Base plate of a classroom robot car, 50 a year. Datum: axle line y = 0, centreline x = 0, front −y; millimetres.

- Tyres: 65 diameter, inner faces x ±56.
- Motor tabs, necks 10.5 along y: 7.8 thick at x ±27.3, 3 thick at ±51.5; y 20.5. Their heads need a 3 mm deck.
- M3 screws: castor (±17.5, 95 and 117); cell holder (−7.75, 37), (7.75, 77); servo pocket (±19.5, −58.5).
- Uno, 3.2 holes: (−29, −39), (23, −33.9), (23, −5.9); (−27.8, 9.3) has no room for a screw head. Solder tails and a 1.1 lead pass beneath.
- Switch: 13.5 × 8.5 at (12, 20), clips grip 1.2.
- Lead pairs, 1.3 wires: (−36, −41), (±44, 55), (−4, 20).

Load: 20 N midway between axle and castor contact, y 117. Indoors, stored at up to 50 °C. The front meets low obstacles; pupils add M3 parts.

One flat PETG print carries everything; PLA would creep sooner at 50 °C. It is printed on its underside, so bending runs along the layers. The press gives 20 × 117 / 4 = 585 N mm, about 4.4 MPa over the 89 mm left between openings.

The body is 106 wide, 3 clear of each tyre. Ahead of the tyres it widens into a curved bumper, about 139 across.

Tab slots are 10.4 long, so the 10.5 necks wedge. The inner slots leave 0.2 play on each side of the tab's thickness; the outer ones are notches, open at the deck's edge. The switch opening flares below a 1.2 lip for the clips.

Four bosses lift the Uno by 5, which clears the tails and the lead. Three take screws; the fourth has a 2.8 peg where no head fits. Lead holes are 5 wide with eased top edges; a spare one mirrors the hole at (−36, −41). Spare 3.4 holes take pupils' additions.

The model, in FreeCAD:

```python
"""Deck."""

import FreeCAD as App
import Part
from FreeCAD import Vector

SIDES = (-1, 1)  # right, left
FIT = 0.2  # play on each side of a printed push fit
LEAD_IN = 0.4
M3_HOLE = 3.4
NUT_H = 2.4
NUT_COLLAR = 1.6
GEARBOX_T = 18.8
GEARBOX_HOLE_Y = 20.5
GEARBOX_OUTER_X = 50
GEARBOX_INNER_X = GEARBOX_OUTER_X - GEARBOX_T
DECK_T, DECK_W, DECK_EDGE_R = 3, 106, 1
NOSE_Y, BUMPER_Y, BUMPER_TIP_X, BUMPER_TIP_R = -72, -40, 71.5, 1.5
TAIL_CORNER_Y, TAIL_Y, TAIL_CORNER_R = 110, 128, 3
NOSE_HOLE_D, NOSE_HOLE_Y = 20, -42
SPARE_HOLES = [(6, -67.5), (41, -57), (43.5, -40), (43, 110), (49.5, 92)]
BUMPER_SLOT = (28, -58.5, 9, 3)  # x, y, length, width
TIP_SLOT = (49, -49.5, 8, 3)
TAIL_SLOT = (37.5, 102, 16, 6)
SIDE_SLOT = (36, 60, 17, 3.4)
VENT, VENT_X, VENT_Y, VENT_PITCH = (10, 4.5), 41, 82.5, 9
LEAD_HOLE_D = 5
POWER_HOLE = (36, -41)
MOTOR_LEAD_HOLE = (44, 55)
CELL_LEAD_HOLE = (-4, 20)
TAB_W = 10
TAB_SLOT_L = TAB_W + 2 * FIT
OUTER_TAB_T, NUT_SLOT_FLOOR, NUT_SLOT_ROOF = 3, 2.6, 1
NUT_SLOT_H = NUT_H + NUT_COLLAR + FIT
INNER_TAB_T = NUT_SLOT_FLOOR + NUT_SLOT_H + NUT_SLOT_ROOF
CASTOR_Y = 106
CASTOR_HOLES = (35, 22)
CASTOR_SCREWS = [(i * CASTOR_HOLES[0] / 2, CASTOR_Y + j * CASTOR_HOLES[1] / 2) for j in SIDES for i in SIDES]
CELL_PITCH = 15.5
HOLDER_Y = 57
HOLDER_SCREWS = [(s * CELL_PITCH / 2, s * 20) for s in SIDES]
SWITCH_AT = (12, 20)
SWITCH_CUT = (13.5, 8.5)
SWITCH_GRIP = 1.2
POCKET_Y = -58.5
POCKET_SCREW_X = 19.5
PCB_T = 1.6
PITCH = 2.54
UNO_CORNER = (-43, -41.5)
UNO_HOLE_D, UNO_SCREW_HOLES, UNO_PEG_HOLE = 3.2, [(13.97, 2.54), (66.04, 7.62), (66.04, 35.56)], (15.24, 50.8)
BOSS_D, BOSS_H = 6.5, 5


def row(count, pitch=PITCH):
    """Even places about 0."""
    return [(k - (count - 1) / 2) * pitch for k in range(count)]


def mirrored(*points):
    return [(s * x, y) for x, y in points for s in SIDES]


def on_deck(x, y):
    """A place on the Uno, in the deck's coordinates."""
    return UNO_CORNER[0] + x, UNO_CORNER[1] + y


def upright_edges(shape, y):
    """The deck's upright corner edges at y."""
    return [e for e in shape.Edges
            if abs(e.CenterOfMass.z - DECK_T / 2) < 1e-3 and abs(e.CenterOfMass.y - y) < 1e-3]


def top_face(shape):
    return max(shape.Faces, key=lambda f: f.CenterOfMass.z)


def bottom_face(shape):
    return min(shape.Faces, key=lambda f: f.CenterOfMass.z)


def block(x, y, length, width):
    """A box through the deck, centred on x, y."""
    return Part.makeBox(length, width, DECK_T, Vector(x - length / 2, y - width / 2, 0))


def slot(x, y, length, width, turn):
    """A round-ended slot through the deck."""
    r = width / 2
    h = length / 2 - r
    wire = Part.Wire([
        Part.LineSegment(Vector(-h, -r, 0), Vector(h, -r, 0)).toShape(),
        Part.Arc(Vector(h, -r, 0), Vector(h + r, 0, 0), Vector(h, r, 0)).toShape(),
        Part.LineSegment(Vector(h, r, 0), Vector(-h, r, 0)).toShape(),
        Part.Arc(Vector(-h, r, 0), Vector(-h - r, 0, 0), Vector(-h, -r, 0)).toShape(),
    ])
    solid = Part.Face(wire).extrude(Vector(0, 0, DECK_T))
    solid.Placement = App.Placement(Vector(x, y, 0), App.Rotation(Vector(0, 0, 1), turn))
    return solid


def vent(x, y):
    solid = block(x, y, *VENT)
    return solid.makeFillet(0.5, [e for e in solid.Edges if abs(e.CenterOfMass.z - DECK_T / 2) < 1e-3])


def rectangle(x, y, z, length, width):
    a, b = length / 2, width / 2
    return Part.makePolygon([
        Vector(x - a, y - b, z), Vector(x + a, y - b, z), Vector(x + a, y + b, z),
        Vector(x - a, y + b, z), Vector(x - a, y - b, z),
    ])


def lead_in(x, y, length, width, size):
    """A 45 degree flare at the deck's top, round a rectangular opening."""
    return Part.makeLoft([
        rectangle(x, y, DECK_T - size, length, width),
        rectangle(x, y, DECK_T, length + 2 * size, width + 2 * size),
    ], True, True)


def countersunk_hole(x, y, top, d):
    """A hole from top down through the deck, with a lead-in."""
    hole = Part.makeCylinder(d / 2, top, Vector(x, y, 0))
    return hole.fuse(Part.makeCone(d / 2, d / 2 + LEAD_IN, LEAD_IN, Vector(x, y, top - LEAD_IN)))


right_side = [Vector(-BUMPER_TIP_X, BUMPER_Y, 0), Vector(-DECK_W / 2, BUMPER_Y, 0), Vector(-DECK_W / 2, TAIL_CORNER_Y, 0)]
left_side = [Vector(BUMPER_TIP_X, BUMPER_Y, 0), Vector(DECK_W / 2, BUMPER_Y, 0), Vector(DECK_W / 2, TAIL_CORNER_Y, 0)]
plan = Part.Wire([
    Part.Arc(right_side[0], Vector(0, NOSE_Y, 0), left_side[0]).toShape(),
    Part.LineSegment(left_side[0], left_side[1]).toShape(),
    Part.LineSegment(left_side[1], left_side[2]).toShape(),
    Part.Arc(left_side[2], Vector(0, TAIL_Y, 0), right_side[2]).toShape(),
    Part.LineSegment(right_side[2], right_side[1]).toShape(),
    Part.LineSegment(right_side[1], right_side[0]).toShape(),
])
deck = Part.Face(plan).extrude(Vector(0, 0, DECK_T))
deck = deck.makeFillet(TAIL_CORNER_R, upright_edges(deck, TAIL_CORNER_Y))
deck = deck.makeFillet(BUMPER_TIP_R, upright_edges(deck, BUMPER_Y))
deck = deck.makeFillet(DECK_EDGE_R, top_face(deck).Edges)
deck = deck.makeChamfer(LEAD_IN, bottom_face(deck).Edges)

# openings for the pupils' own additions
openings = [Part.makeCylinder(NOSE_HOLE_D / 2, DECK_T, Vector(0, NOSE_HOLE_Y, 0))]
openings += [Part.makeCylinder(M3_HOLE / 2, DECK_T, Vector(x, y, 0)) for x, y in mirrored(*SPARE_HOLES)]
for (x, y, length, width), turn in ((BUMPER_SLOT, 0), (TIP_SLOT, -45), (TAIL_SLOT, 0), (SIDE_SLOT, 90)):
    openings += [slot(s * x, y, length, width, s * turn) for s in SIDES]
openings += [vent(x, y) for x, y in mirrored(*[(VENT_X, VENT_Y + y) for y in row(3, VENT_PITCH)])]
deck = deck.cut(openings)

screws = [*CASTOR_SCREWS, *mirrored((POCKET_SCREW_X, POCKET_Y)), *[(x, HOLDER_Y + y) for x, y in HOLDER_SCREWS]]
deck = deck.cut([countersunk_hole(x, y, DECK_T, M3_HOLE) for x, y in screws])
leads = [*mirrored(POWER_HOLE, MOTOR_LEAD_HOLE), CELL_LEAD_HOLE]
deck = deck.cut([countersunk_hole(x, y, DECK_T, LEAD_HOLE_D) for x, y in leads])

for tab_x, t in ((GEARBOX_INNER_X - INNER_TAB_T / 2, INNER_TAB_T), (GEARBOX_OUTER_X + OUTER_TAB_T / 2, OUTER_TAB_T)):  # slots and notches for the tabs
    for x, y in mirrored((tab_x, GEARBOX_HOLE_Y)):
        deck = deck.cut(block(x, y, t + 2 * FIT, TAB_SLOT_L))
        deck = deck.cut(lead_in(x, y, t + 2 * FIT, TAB_SLOT_L, LEAD_IN))

end, flare = SWITCH_CUT[0] / 2, DECK_T - SWITCH_GRIP  # the switch's cut-out flares below for its snap wedges
profile = [(-end - flare, 0), (end + flare, 0), (end, flare), (end, DECK_T), (-end, DECK_T), (-end, flare), (-end - flare, 0)]
switch_cut = Part.makePolygon([Vector(SWITCH_AT[0] + x, SWITCH_AT[1] - SWITCH_CUT[1] / 2, z) for x, z in profile])
deck = deck.cut(Part.Face(switch_cut).extrude(Vector(0, SWITCH_CUT[1], 0)))
deck = deck.cut(lead_in(*SWITCH_AT, *SWITCH_CUT, 0.3))

# bosses under the Uno
bosses = [Part.makeCylinder(BOSS_D / 2, BOSS_H, Vector(*on_deck(*p), DECK_T)) for p in (*UNO_SCREW_HOLES, UNO_PEG_HOLE)]
deck = deck.fuse(bosses).removeSplitter()
deck = deck.cut([countersunk_hole(*on_deck(*p), DECK_T + BOSS_H, M3_HOLE) for p in UNO_SCREW_HOLES])
# pilot for the fourth hole, where a header leaves no room for a screw head
pilot = Part.makeCylinder(UNO_HOLE_D / 2 - FIT, PCB_T + 0.8, Vector(*on_deck(*UNO_PEG_HOLE), DECK_T + BOSS_H))
deck = deck.fuse(pilot.makeChamfer(0.5, top_face(pilot).Edges)).removeSplitter()

result = deck
Part.show(result)
```
